Two eyepiece housings swing about this hollow axle, through which a microscope's light reaches them. Heights are from the head's inclined face; "down" is down that face.

The axle stands on the face over an 18 mm light hole, on four M2.5 screws at ±8.7 mm each way. The housings' hubs, bored to 34.00 mm, fill heights 0.05 to 56. A 120 N spring washer follows, then a nut, M31x0.75 on a 4 mm spigot with 2.9 mm of thread, whose flange must stop at 56.6.

Each housing carries a prism, 16 mm wide and high, from inside the axle out through its side: the left at heights 11 to 27, the right at 34 to 50. They swing between 39.2 and 80.7 degrees from down, each to its own side. Opposite each prism an M3 screw tip, 15.2 mm from the axis, at height 14 on the left housing and 42 on the right, needs stops at those angles. Stray light is harmful. 2,000 a year.

Both prisms must turn inside the axle, so it is a tube, bored to suit the nut's thread: 33.95 mm outside, 30.25 mm inside, a wall of 1.85 mm. Brass C360 runs well in the aluminium hubs, and blackening kills reflections. It is turned first, for a true journal, and milled afterwards.

A 3 mm floor with an 18 mm hole takes the four screws. The other end is threaded M31x0.75 and cut off at 56.6 mm: the nut screws home on it, and the washer's gap needs no setting.

Each prism gets a window 19.6 mm high, 1.8 mm more than the prism above and below, and wide enough for the whole swing. The windows lie on opposite sides with a full ring, 3.4 mm high, between them, so the tube stays in one piece and stiff.

Opposite each window a slot 4 mm high takes the stop screw's tip; its two ends set the 39.2 and 80.7 degrees. An end mill can't leave square corners, so the ends are round, at 2 mm radius, just as a 4 mm cutter mills them; the M3 tip still stops within 0.2 degrees of those angles.

The model, in build123d:

```python
"""Hinge axle."""

from math import asin, cos, degrees, radians, sin, tan
from build123d import *

CUT = Mode.SUBTRACT
UP = (0, 0, 1)
PLAY = 0.05
WAVE_GAP = 0.6
CLEAR = {2: 2.4, 2.5: 2.9, 3: 3.4, 4: 4.5}
AXLE_D, HINGE_SCREWS = 34, [(x, y) for x in (-8.7, 8.7) for y in (-8.7, 8.7)]
DIAL_THREAD = (31, 0.75)
EYE_R = 38
WING_H = 56
SPACING_RANGE = (48, 75)
SWING_RANGE = [degrees(asin(s / 2 / EYE_R)) for s in SPACING_RANGE]
PRISM = 16
PRISM_SEAT = {-1: 11, 1: 34}
STOP_HEIGHT = {-1: 14, 1: 42}


def block(x0, x1, y0, y1, z0, z1):
    return Solid.make_box(x1 - x0, y1 - y0, z1 - z0, Plane((x0, y0, z0)))


def rod(d, length, start=(0, 0, 0), way=UP, draft=0):
    """A round bar or hole from start along way; with draft it widens as it goes."""
    plane = Plane(origin=start, z_dir=way)
    return Solid.make_cone(d / 2, d / 2 + length * tan(radians(draft)), length, plane) if draft else Solid.make_cylinder(d / 2, length, plane)


def turned(*outline, edge=0.25):
    """Revolves an outline of (diameter, z) about z, and breaks its square outside edges."""
    p = [Vector(d / 2, z) for d, z in outline]
    sense, points = sum(a.cross(b).Z for a, b in zip(p, p[1:] + p[:1])), []
    for a, b, c in zip(p[-1:] + p, p, p[1:] + p[:1]):
        u, v = (b - a).normalized(), (c - b).normalized()
        square = edge and b.X and u.cross(v).Z * sense > 0 and abs(u.dot(v)) < 0.1 and min((b - a).length, (c - b).length) > 2.2 * edge
        points += [b - u * edge, b + v * edge] if square else [b]
    with BuildPart() as part:
        with BuildSketch(Plane.XZ):
            Polygon(*points, align=None)
        revolve(axis=Axis.Z)
    return part.part


def female(thread, mouth, end):
    """Outline of an inside thread, from its mouth to the floor behind its run-out."""
    d, pitch = thread
    return [(d, mouth), (d, end), (d - pitch, end), (d - pitch, end + 2 * pitch * (1 if end > mouth else -1))]


def axle_windows(side):
    """The window for one side's prism and, opposite it, the slot whose ends stop that side; each is cut from the side where it lies."""
    (a, b), r = map(radians, SWING_RANGE), AXLE_D / 2
    window = block(*sorted((side * 1.5, side * (r + 1))), -r - 4, 7, PRISM_SEAT[side] - 1.8, PRISM_SEAT[side] + PRISM + 1.8)
    low, high = ((r - 1.5) * cos(b) - 1.5 * sin(b), r * cos(a) + 1.5 * sin(a))
    with BuildPart() as slot:  # round ends, as a 4 mm cutter leaves them
        with BuildSketch(Plane.YZ.offset(-side * 7)):
            with Locations(((low + high) / 2, STOP_HEIGHT[side])):
                SlotOverall(high - low, 4)
        extrude(amount=r - 6, dir=(-side, 0, 0))
    return window.fillet(2.1, window.edges().filter_by(Axis.X)), slot.part


def axle_blank():
    top = WING_H + WAVE_GAP
    return turned((18, 0), (AXLE_D - PLAY, 0), (AXLE_D - PLAY, top), *female(DIAL_THREAD, top, top - 4.6), (DIAL_THREAD[0] - DIAL_THREAD[1], 3), (18, 3))


with BuildPart() as part:
    add(axle_blank())
    add([cut for side in (-1, 1) for cut in axle_windows(side)] + [rod(CLEAR[2.5], 3, (x, y, 0)) for x, y in HINGE_SCREWS], mode=CUT)

result = part.part
```
